- Roof of a wall rack cabinet's welded body, 3,000 a year.
- Datum: middle of the cabinet's front plane, at the roof's outer face; y back, z down.
- Posts at the corners: inner faces at x ±260. Front posts end at y 40; rear posts run from y 415 to 445.
- Side panels rest against the roof's sides at x ±278, between the posts. Each has a lock cam that turns up behind that side, from z 61.5 to z 11.5.
- Door: its top pivot is a 6 mm pin in a bush 8 mm outside, at x 249, y 9, z 40. Sideways load 1.25 kN.
- Two optional 120 mm fans, holes on 105 squares.
- Warm air must leave; no opening may pass a 12.5 mm ball.
- A cable bundle of 120 x 40 may enter near the rear.
- The floor has the same posts, panels and pivot, upside down.

The roof ties four posts together, carries the door's pivot and lets out heat. One 1.52 DC01 sheet does this, punched on a turret, folded, and coated with the body.

Its front is 40 high with a 22 mm sill, which holds the pivot's bush. The rear is 40 high with a 12 mm lip. Between the posts the sheet widens to ±278 and turns down by 40, so a panel's cam laps its flange by 28.5.

Each fan seat has 39 slots of 28 x 4 inside its four 4.5 holes. Together they open about 8,500 mm². Twenty slanted slots of the same size pierce the front.

The rear has a 130 x 50 break-out blank for cables. With it out, a 120 x 40 bundle leaves a gap of 10 at most, which stops the 12.5 mm ball; a 145 x 70 blank would leave up to 30. The open hole then gets a rubber edge strip, and a thinner bundle is packed out to 120 x 40.

The sill has a 3 mm pilot hole at each end. Turned over, left becomes right, so the same pan without its grilles also makes the floor. The pilot at the door's pivot is drilled to 8.25 after folding, before the roof is welded to the posts; the coat narrows it by about 0.15 and leaves 8.1 for the 8 mm bush. A hole punched at 8 in the flat sheet would miss its bush: it would start 1 mm from the front fold, which pulls it oval, and the coat would leave 7.85. Once welded, the post stands 11 mm from the hole's middle and keeps a drill's chuck out.

The part in CadQuery (millimetres):

```python
"""Top pan."""

import cadquery as cq

WIDTH = 600
BODY_D = 445
HALF = WIDTH / 2
T = 1.52
BEND_R = 1.5
POST = 40
POST_X = HALF - POST
TUBE_D = 30
PAN_Y, PAN_H, PAN_X, SILL, REAR_LIP = 1, 40, 278, 22, 12
VENT_L, VENT_W, VENT_ANGLE, VENT_PITCH, VENTS, VENT_Z = 28, 4, 55, 20, 20, 19
FAN_AT, FAN_HOLES, FAN_HOLE = [(-75, 190), (75, 190)], 105, 4.5  # seats for 120 fans
GRILLE_PITCH, GRILLE_COUNT = (32, 8), (3, 13)
INLET_L, INLET_W, INLET_Y, SLIT, BRIDGE = 130, 50, 380, 2, 3.5  # a 120 x 40 bundle leaves a gap of 10 at most
DOOR_X = POST_X - 5
DOOR_Y = 3
EAR_CLEAR = 486
NOSE_R = (DOOR_X - EAR_CLEAR / 2) / 2
PIVOT_X = DOOR_X - NOSE_R
PIVOT_Y = DOOR_Y + NOSE_R
PILOT_D, BUSH_HOLE = 3, 8.25  # the coat leaves 8.1 for the 8 mm bush


def inlet():
    """Four slits round a break-out blank, which hangs on its corners."""
    return (
        cq.Workplane("XY", origin=(0, INLET_Y, 0))
        .rarray(1, INLET_W - SLIT, 1, 2)
        .rect(INLET_L - 2 * BRIDGE, SLIT)
        .rarray(INLET_L - SLIT, 1, 2, 1)
        .rect(SLIT, INLET_W - 2 * BRIDGE)
        .extrude(T)
    )


def make_bottom_pan():
    # front and rear walls with their lips
    mouth = cq.Workplane("XY", origin=(0, PAN_Y + SILL, PAN_H - T)).box(
        2 * POST_X, BODY_D - REAR_LIP - PAN_Y - SILL, T, centered=(True, False, False)
    )
    section = (
        cq.Workplane("XY", origin=(0, PAN_Y, 0))
        .box(2 * POST_X, BODY_D - PAN_Y, PAN_H, centered=(True, False, False))
        .edges("|X")
        .fillet(BEND_R + T)
        .faces("|X")
        .shell(-T)
        .cut(mouth)
    )
    # side walls, between the posts
    cross = (
        cq.Workplane("XY", origin=(0, POST, 0))
        .box(2 * PAN_X, BODY_D - TUBE_D - POST, PAN_H, centered=(True, False, False))
        .edges("|Y and <Z")
        .fillet(BEND_R + T)
        .faces("|Y or >Z")
        .shell(-T)
    )
    return (
        section.union(cross)
        .copyWorkplane(cq.Workplane("XZ", origin=(0, PAN_Y, VENT_Z)))
        .rarray(VENT_PITCH, 1, VENTS, 1)
        .slot2D(VENT_L, VENT_W, VENT_ANGLE)
        .cutBlind(-T)
        .cut(inlet())
        .copyWorkplane(cq.Workplane("XY", origin=(0, PIVOT_Y, PAN_H)))
        .rarray(2 * PIVOT_X, 1, 2, 1)  # one at each end, as the top pan is this one turned over
        .hole(PILOT_D, T)
    )


pan = make_bottom_pan()
for x, y in FAN_AT:
    pan = (
        pan.copyWorkplane(cq.Workplane("XY", origin=(x, y, 0)))
        .rarray(*GRILLE_PITCH, *GRILLE_COUNT)
        .slot2D(VENT_L, VENT_W)
        .rarray(FAN_HOLES, FAN_HOLES, 2, 2)
        .circle(FAN_HOLE / 2)
        .cutBlind(T)
    )

# the pilot at the door's pivot, drilled out after folding
pan = (
    pan.copyWorkplane(cq.Workplane("XY", origin=(PIVOT_X, PIVOT_Y, PAN_H)))
    .hole(BUSH_HOLE, T)
)

result = pan
```
